Design the holder for a small slotted light sensor at the edge of a lift's side plate. Datum: the middle of the sensor's seat, x along the plate, y toward the carriage, z up.

The sensor's base is 26 × 6.4 mm and 7 mm high, with 3.2 mm holes at x = ±9.5; M3 × 10 screws come from above. The side plate has a pocket, 3 mm deep, with its floor at y = −8 and its closed end at x = −35.5; it spans z = −31 to 0. The plate is 16 mm thick and ends in a sloping edge, from x = −16.5 at z = 0 to x = −6.3 at z = −31, where the pocket is open. M4 threads in it are at x = −30.5 and −17, z = −15. Nothing but the screw heads may stand outside the plate's face at y = −11. A moving vane passes at y = 6.5. The switching point must be adjustable by 1 mm up and down. The sensor weighs a few grams; stray reflections are unwelcome. Indoor air. 300 a year.

One bend joins the two faces needed: an upright in the pocket and a shelf for the sensor. The bracket is laser cut from 3 mm DC01, bent, and blackened against rust and reflections. Its thickness fills the pocket flush, and it gives the M3 screws six turns of thread, so no nuts are needed under the shelf.

The shelf is 26 mm wide like the sensor and ends at y = 5, which leaves the vane 1.5 mm. The upright is 20 mm high and stops 5 mm below the seat beside the shelf. The bend, with 1.5 mm inside and 4.5 mm outside radius, thus ends above that edge and does not tear into the plate.

Two upright slots, 4.5 mm wide, let the bracket slide 1 mm each way. The tail ends 0.5 mm short of the pocket's closed end. The lower front corner is cut off at an angle.

CAD program (build123d, mm):

```python
"""Front bracket."""

from dataclasses import dataclass, replace
from build123d import *

UP = (0, 0, 1)
REAR = (0, 1, 0)
HANGING = (Align.CENTER, Align.CENTER, Align.MAX)
PITCH = {3: 0.5, 4: 0.7, 5: 0.8, 6: 1, 8: 1.25}
CLEARANCE = {3: 3.4, 4: 4.5, 5: 5.5, 6: 6.6, 8: 9}
STROKE = 75
KNIFE_DEPTH = 0.7
KNIFE_BITE = 0.3
GASKET_T = 2
GASKET_PROUD = GASKET_T - KNIFE_DEPTH - KNIFE_BITE
BASE_T = 25
PEDESTAL_T = 17
FLANGE_GAP = 53
PEDESTAL_TOP = GASKET_PROUD + PEDESTAL_T
BASE_Z = PEDESTAL_TOP + FLANGE_GAP
BASE_TOP = BASE_Z + BASE_T
TOWER_HALF = 68
TOWER_TOP = 486
FOOT_L = 152
FOOT_T = 16
FOOT_H = 34
GUSSET_TOP_W = 28.5
GUSSET_Z = BASE_TOP + FOOT_H
GUSSET_H = TOWER_TOP - GUSSET_Z
TAPER = (FOOT_L - GUSSET_TOP_W) / (GUSSET_H + FOOT_H - FOOT_T)
SENSOR_X = -8.5
SENSOR_Y = 57
SENSOR_Z = 312
SENSOR_HOLES = 19
BRACKET_T, BRACKET_HALF, BRACKET_H, BRACKET_REACH, BRACKET_TAIL, BRACKET_STEP, BRACKET_CORNER, BRACKET_BEND = 3, 13, 25, 16, 35, 5, 3, 1.5
BRACKET_CLIP_W, BRACKET_CLIP_H, BRACKET_SCREW_X, BRACKET_SCREW_Z, BRACKET_SLOT = 16, 11, (-30.5, -17), -15, 2
POCKET_DEPTH = 3
FLAG_H = 20
SENSOR_DROP = STROKE + FLAG_H  # a second sensor, on the lift's other side plate, sits this much lower
SENSOR_AT = {-1: Vector(SENSOR_X, -SENSOR_Y, SENSOR_Z), 1: Vector(SENSOR_X + round(TAPER * SENSOR_DROP), SENSOR_Y, SENSOR_Z - SENSOR_DROP)}
BRACKET_OUT = TOWER_HALF - POCKET_DEPTH + BRACKET_T - SENSOR_Y


def sensor_screws(side, rise):
    return [SENSOR_AT[side] + (end * SENSOR_HOLES / 2, 0, rise) for end in (-1, 1)]


@dataclass(frozen=True)
class Holes:
    """Like holes: their mouths, the way that the mouths face, and their sizes."""
    name: str
    mouths: list
    way: tuple
    d: float
    depth: float
    through: bool = False
    thread: int = 0
    thread_depth: float = 0
    ream: float = 0
    ream_depth: float = 0
    counterbore: float = 0
    counterbore_depth: float = 0
    countersink: float = 0


def tapped(name, mouths, way, m, depth, through=False, drilled=0, mouth=0.3):
    deep = depth if through else drilled or depth + 3 * PITCH[m]
    return Holes(name, mouths, way, round(m - PITCH[m] + 0.01, 1), deep, through, thread=m, thread_depth=depth, countersink=mouth and m + 2 * mouth)


def own(origin, *sets):
    """Hole sets given in the product's frame, as the piece with that origin has them."""
    return [replace(holes, mouths=[Vector(mouth) - origin for mouth in holes.mouths]) for holes in sets]


BRACKET_HOLES = own(SENSOR_AT[-1], tapped("sensor screws", sensor_screws(-1, 0), UP, 3, BRACKET_T, True, mouth=0))


def facing(way, points):
    """Places at the points, with their z axes along the way."""
    return [Plane(Vector(point), z_dir=way).location for point in points]


def sink(d, depth, lead_in=0):
    """A flat-bottomed hole down from the current places."""
    Cylinder(d / 2, depth, align=HANGING, mode=Mode.SUBTRACT)
    if lead_in:
        Cone(d / 2, d / 2 + lead_in, lead_in, align=HANGING, mode=Mode.SUBTRACT)


def drill(sets):
    for holes in sets:
        with Locations(*facing(holes.way, holes.mouths)):
            for d, depth in ((holes.d, holes.depth), (holes.thread, holes.thread_depth), (holes.ream, holes.ream_depth), (holes.counterbore, holes.counterbore_depth)):
                if d:
                    sink(d, depth)
            if holes.countersink:
                Cone(holes.d / 4, holes.countersink / 2, holes.countersink / 2 - holes.d / 4, align=HANGING, mode=Mode.SUBTRACT)


outer, inner, tip = -BRACKET_OUT, BRACKET_T - BRACKET_OUT, BRACKET_REACH - BRACKET_OUT
with BuildPart() as part:
    with BuildSketch(Plane.XZ.offset(BRACKET_OUT)) as plate:
        Polygon((-BRACKET_TAIL, -BRACKET_H), (BRACKET_HALF - BRACKET_CLIP_W, -BRACKET_H), (BRACKET_HALF, BRACKET_CLIP_H - BRACKET_H),
                (BRACKET_HALF, -BRACKET_STEP), (-BRACKET_TAIL, -BRACKET_STEP), align=None)
        fillet(plate.vertices().group_by(Axis.X)[0], BRACKET_CORNER)
        with Locations(*[(x, BRACKET_SCREW_Z) for x in BRACKET_SCREW_X]):
            SlotCenterToCenter(BRACKET_SLOT, CLEARANCE[4], rotation=90, mode=Mode.SUBTRACT)
    extrude(amount=BRACKET_T, dir=REAR)
    with BuildSketch(Plane.YZ) as shelf:
        Polygon((outer, -BRACKET_STEP), (inner, -BRACKET_STEP), (inner, -BRACKET_T), (tip, -BRACKET_T), (tip, 0), (outer, 0), align=None)
        fillet(shelf.vertices().sort_by_distance((inner, -BRACKET_T))[0], BRACKET_BEND)
        fillet(shelf.vertices().sort_by_distance((outer, 0))[0], BRACKET_BEND + BRACKET_T)
    extrude(amount=BRACKET_HALF, both=True)
    drill(BRACKET_HOLES)

result = part.part
```
